On each side of a leg prosthesis a pivot pin ends in a shallow round recess. A small cover has to keep dirt out of the pin's key socket and feel smooth under trousers.

- Recess: 17.5 mm across, flat floor, with the pin's end flush in it.
- Pin: hex socket 5.08 mm across flats and 4.5 mm deep, then a round 5.0 mm hole down to 10 mm.
- Stand no more than 3 mm above the floor.
- Push in by thumb and stay in through walking and knocks.
- Come out with a thin blade, without marking the shin, and go back in many times.
- Resist sweat and rain.
- 800 a year, with no money for tooling.

With no tooling allowed, the cap is turned from black acetal bar, which is springy enough for a press fit that is used repeatedly.

The hex socket gives a round stem nothing to grip, so the stem is 8.5 mm long and reaches the round hole below. At 5.04 mm it is 0.04 mm over size there. Two grooves, 0.8 and 1.2 mm wide, leave narrow rings that do the gripping. The tip is tapered to find the hole.

Solid, and with both grooves 0.8 mm wide, the stem would be too tight for a thumb. It would bear on the round hole over 1.6 mm of its length: rings of 0.6 and 0.8 mm, and 0.2 mm of plain stem above the upper groove. With acetal at 2800 MPa and a Poisson's ratio of 0.35, the pressure would be 2800 x 0.04 / (5 x 0.65) = 34 MPa on 25 mm². At a friction of 0.2 that would take about 170 N, and a thumb gives about 100 N at best. So the stem is drilled out to 3.6 mm diameter, 7 mm deep from its tip, and the upper groove runs 0.2 mm past the mouth of the round hole. From its tip to the top of the upper ring the stem is then a tube 3 mm long, with a wall of 0.62 mm on average. Squeezed by 0.02 mm a side, it presses back with 2800 x 0.62 x 0.02 / 2.1² = 7.9 MPa, reckoned over all its 47 mm²: about 75 N to push in or lift out, which a thumb can give.

The head is 14 mm across, which leaves 1.75 mm of the recess open all round. It stands on a 10 mm foot, 0.6 mm high, so a blade can get under the rim. The top is a low dome, 2.2 mm above the floor, with nothing for cloth to catch on.

The part in CadQuery (millimetres):

```python
"""Pivot cap."""

import cadquery as cq
import math

PIVOT_CAP_D = 14
PIVOT_CAP_H = 2.2
TRUNNION_KEY = 5
PIVOT_CAP_STEM, PIVOT_CAP_STEM_D, PRY_D, PRY_H = 8.5, 5.04, 10, 0.6  # a blade goes under the cap's rim
PIVOT_CAP_GROOVES = [(-7.1, 0.8, 4.6), (-5.5, 1.2, 4.6)]  # they leave two rings that grip in the trunnion
PIVOT_CAP_BORE_D, PIVOT_CAP_BORE = 3.6, 7  # from the stem's tip; the hollow stem yields to a thumb
PIVOT_CAP_RIM = PRY_H + 0.6
PIVOT_CAP = [(TRUNNION_KEY / 2 - 0.3, -PIVOT_CAP_STEM), (PIVOT_CAP_STEM_D / 2, 0.8 - PIVOT_CAP_STEM), (PIVOT_CAP_STEM_D / 2, 0), (PRY_D / 2, 0), (PRY_D / 2, PRY_H), (PIVOT_CAP_D / 2, PRY_H), (PIVOT_CAP_D / 2, PIVOT_CAP_RIM)]
PIVOT_CAP_DOME = ((PIVOT_CAP_D / 2) ** 2 + (PIVOT_CAP_H - PIVOT_CAP_RIM) ** 2) / (2 * (PIVOT_CAP_H - PIVOT_CAP_RIM))


def groove(z, width, bottom, mouth):
    return cq.Workplane("XY", origin=(0, 0, z)).circle(mouth / 2).circle(bottom / 2).extrude(width)


dome_x = PIVOT_CAP_D / 4
dome_z = PIVOT_CAP_H - PIVOT_CAP_DOME + math.sqrt(PIVOT_CAP_DOME**2 - dome_x**2)

cap = (
    cq.Workplane("XZ")
    .polyline([(0, -PIVOT_CAP_STEM), *PIVOT_CAP])
    .threePointArc((dome_x, dome_z), (0, PIVOT_CAP_H))
    .close()
    .revolve(360, (0, 0), (0, 1))
)
for sizes in PIVOT_CAP_GROOVES:
    cap = cap.cut(groove(*sizes, PIVOT_CAP_D))
cap = cap.cut(
    cq.Workplane("XY", origin=(0, 0, -PIVOT_CAP_STEM)).circle(PIVOT_CAP_BORE_D / 2).extrude(PIVOT_CAP_BORE)
)

result = cap
```
